This cover keeps rain and sun off the middle of a cargo drone. Measured from the body's centre and the underside of its lower plate, that plate reaches 548 mm lengthwise. The upper plate's top is 69 mm up and 288 mm to each side, and electronics stand up to 105 mm high near the middle. Satellite antennas lie beneath and must see the sky. At each corner two beams leave the body, so the cover stays open there; separate hoods close those gaps. Four M5 screws hold it, 28 mm up, at ±275 mm along both long sides. The sun can warm the cover and the aluminium frame behind it by 40 K. It comes off for service. Forty are needed a year, and the shop has no steel moulds.

Antennas beneath rule out metal and carbon. I vacuum-form it from 3 mm ASA sheet, which stands sunlight; one simple form suffices for forty a year. Drawn down, the wall is about 2.3 mm.

The shell is 1,112 × 600 mm at its rim and 135 mm high. The roof leaves about 13 mm over the tallest electronics. It is built of flat facets that slope outward, which shed water and are stiffer than one large flat sheet. The creases are rounded to 8 mm so that the sheet doesn't thin at them, and the skirt leans 4° to come off the form.

A router then trims the rim and cuts the four corner openings.

The screw holes are 8 mm for M5 screws. Over 275 mm and 40 K the plastic outgrows the frame by about 0.8 mm, and the hole allows 1.5 mm, so the shell doesn't bow or crack.

CAD program (CadQuery, mm):

```python
"""Canopy."""

from math import cos, radians, sin, tan
import cadquery as cq

CORNERS = ((1, 1), (-1, 1), (-1, -1), (1, -1))
CANOPY_T, CANOPY_R, SKIRT_DRAFT = 2.3, 8, 4                 # drawn from 3 mm sheet
CANOPY_Y, NOTCH_X, NOTCH_Y, NOTCH_HEADING = 300, 402, 234, 46
NOTCH_END, NOTCH_DEPTH, NOTCH_R = 102, 25, 14
FACETS = ((90, 90 - SKIRT_DRAFT, (0, CANOPY_Y, 0)), (NOTCH_HEADING, 90 - SKIRT_DRAFT, (NOTCH_X, NOTCH_Y, 0)),
          (24, 90 - SKIRT_DRAFT, (556, 42, 0)), (0, 90 - SKIRT_DRAFT, (556, 0, 0)),
          (90, 21, (0, 295, 76)), (62, 17, (330, 295, 76)), (42, 27, (520, 114, 70)), (16, 23, (551, 42, 66)), (0, 18, (551, 0, 66)),
          (90, 6, (0, 0, 135)), (12, 5.5, (405, 0, 112)))
CANOPY_SCREW_X, CANOPY_SCREW_Z = 275, 28
CANOPY_HOLE = 8


def canopy_core():
    """The sharp-edged facets, CANOPY_R inside the outer skin."""
    core = cq.Workplane().box(1400, 800, 400)
    for heading, slope, (x, y, z) in FACETS:
        way = cq.Vector(cos(radians(heading)) * sin(radians(slope)), sin(radians(heading)) * sin(radians(slope)), cos(radians(slope)))
        for sx, sy in CORNERS[::2] if heading in (0, 90) else CORNERS:
            normal = cq.Vector(sx * way.x, sy * way.y, way.z)
            facet = cq.Plane(cq.Vector(sx * x, sy * y, z) - normal * CANOPY_R, normal=normal)
            core = core.cut(cq.Workplane(facet).rect(4000, 4000).extrude(1000))
    return core.solids()


def canopy_body(core, inset, below=0):
    """The faceted dome with round creases, inset from the outer skin and running so far below the rim."""
    above = cq.Workplane(origin=(0, 0, -below)).box(2000, 2000, 500, centered=(True, True, False))
    return core.union(core.shell(CANOPY_R - inset)).intersect(above)


def canopy_notches(bottom, top):
    """The four corners, cut away for the beams."""
    return (
        cq.Workplane()
        .box(80, 250, top - bottom, centered=False)
        .edges("|Z").fillet(NOTCH_R)
        .translate((-NOTCH_DEPTH, -NOTCH_END, bottom))
        .rotate((0, 0, 0), (0, 0, 1), NOTCH_HEADING)
        .translate((NOTCH_X, NOTCH_Y, 0))
        .mirror("XZ", union=True)
        .mirror("YZ", union=True)
    )


def canopy_screw_holes():
    """On the lines of the canopy screws, square to the skirt."""
    draft = radians(SKIRT_DRAFT)
    skin = CANOPY_Y - CANOPY_SCREW_Z * tan(draft)
    return (
        cq.Workplane(cq.Plane((0, skin, CANOPY_SCREW_Z), (1, 0, 0), (0, cos(draft), sin(draft))))
        .pushPoints([(CANOPY_SCREW_X, 0), (-CANOPY_SCREW_X, 0)])
        .circle(CANOPY_HOLE / 2)  # oversize, so that the shell can grow in the sun
        .extrude(-2 * CANOPY_T)
        .mirror("XZ", union=True)
    )


def make_canopy():
    core = canopy_core()
    return (
        canopy_body(core, 0)
        .cut(canopy_body(core, CANOPY_T, 10))
        .cut(canopy_notches(-1, 200))
        .cut(canopy_screw_holes())
    )


result = make_canopy()
```
